Needed: the metal centre of a robot's drive wheel, 48 a year. Take the end of the axle's spacer sleeve as zero, outboard positive.

- A bonded polyurethane tyre, 150 × 40 with a 130 bore, its middle at −13 to keep the track.
- Axle end 16 mm in diameter, ending at +18.5, with a 5 × 5 × 14 key standing 2 mm proud. One M6 screw and washer clamp the wheel against the sleeve.
- A bearing housing, 52 across, reaches to −2. Its flange is held by four M5 cap screws on a 70 circle, which must be reachable with the wheel on.
- The supporting arm's face is at −43.
- Torque 15 Nm peak; 600 N radial at sills.

The tyre has to sit inboard of the face that locates the wheel, and the bearing housing fills the middle. That makes the wheel a dish: a 7 mm web at the outside and a rim reaching back over the housing. A wheel with its web in the middle would put the tyre 16.5 mm further out and load the bearings with that lever.

It is turned from a sawn disc of 6061. The rim is 130 outside and 120 inside, and as wide as the tyre. It ends 10 mm short of the arm.

The hub stands outward, where there is room. At 19 mm it is 0.5 longer than the axle end, so the screw clamps the wheel and not the shaft. Peak torque puts 15,000 / 8 = 1,875 N on the key, or 104 MPa on its 9 × 2 mm flank. The keyway is broached.

Four 16 mm holes in the web let a key through to the housing's screws.

The part in build123d (millimetres):

```python
"""Wheel."""

from math import sqrt
from build123d import *

def both(x, y):
    return [(x, y), (-x, y)]


def four(x, y):
    return both(x, y) + both(x, -y)


WHEEL_W = 40
GEAR_PCD = 70
GEAR_HOLES = four(GEAR_PCD / 2 / sqrt(2), GEAR_PCD / 2 / sqrt(2))
RIM_D, RIM_BORE, WEB_T, HUB_D, HUB_L, HUB_BORE, WHEEL_HOLE = 130, 120, 7, 34, 19, 16, 16
KEY_W = 5
KEY_WAY = 2.3
ON = (Align.CENTER, Align.CENTER, Align.MIN)
CUT = Mode.SUBTRACT


def rod(d, z0, z1, at=((0, 0),), mode=Mode.ADD):
    with Locations(*[(x, y, z0) for x, y in at]):
        Cylinder(d / 2, z1 - z0, align=ON, mode=mode)


def block(x0, x1, y0, y1, z0, z1, mode=Mode.ADD):
    with Locations((x0, y0, z0)):
        Box(x1 - x0, y1 - y0, z1 - z0, align=Align.MIN, mode=mode)


def drawn(plane, points):
    with BuildSketch(plane) as section:
        Polygon(*points, align=None)
    return section.sketch


def spin(points, mode=Mode.ADD):
    """A turned body from its (radius, z) outline."""
    revolve(drawn(Plane.XZ, points), Axis.Z, mode=mode)


rim, dish, hub, bore, lip = RIM_D / 2, RIM_BORE / 2, HUB_D / 2, HUB_BORE / 2, WEB_T - WHEEL_W
with BuildPart() as wheel:
    spin([(bore + 0.5, 0), (dish - 3, 0), (dish, -3), (dish, lip), (rim - 0.5, lip), (rim, lip + 0.5), (rim, WEB_T - 0.5), (rim - 0.5, WEB_T),
          (hub, WEB_T), (hub, HUB_L - 1), (hub - 1, HUB_L), (bore, HUB_L), (bore, 0.5)])
    block(0, bore + KEY_WAY, -KEY_W / 2, KEY_W / 2, 0, HUB_L, CUT)
    rod(WHEEL_HOLE, 0, WEB_T, GEAR_HOLES, CUT)  # a key reaches the housing's screws through these

result = wheel.part
```
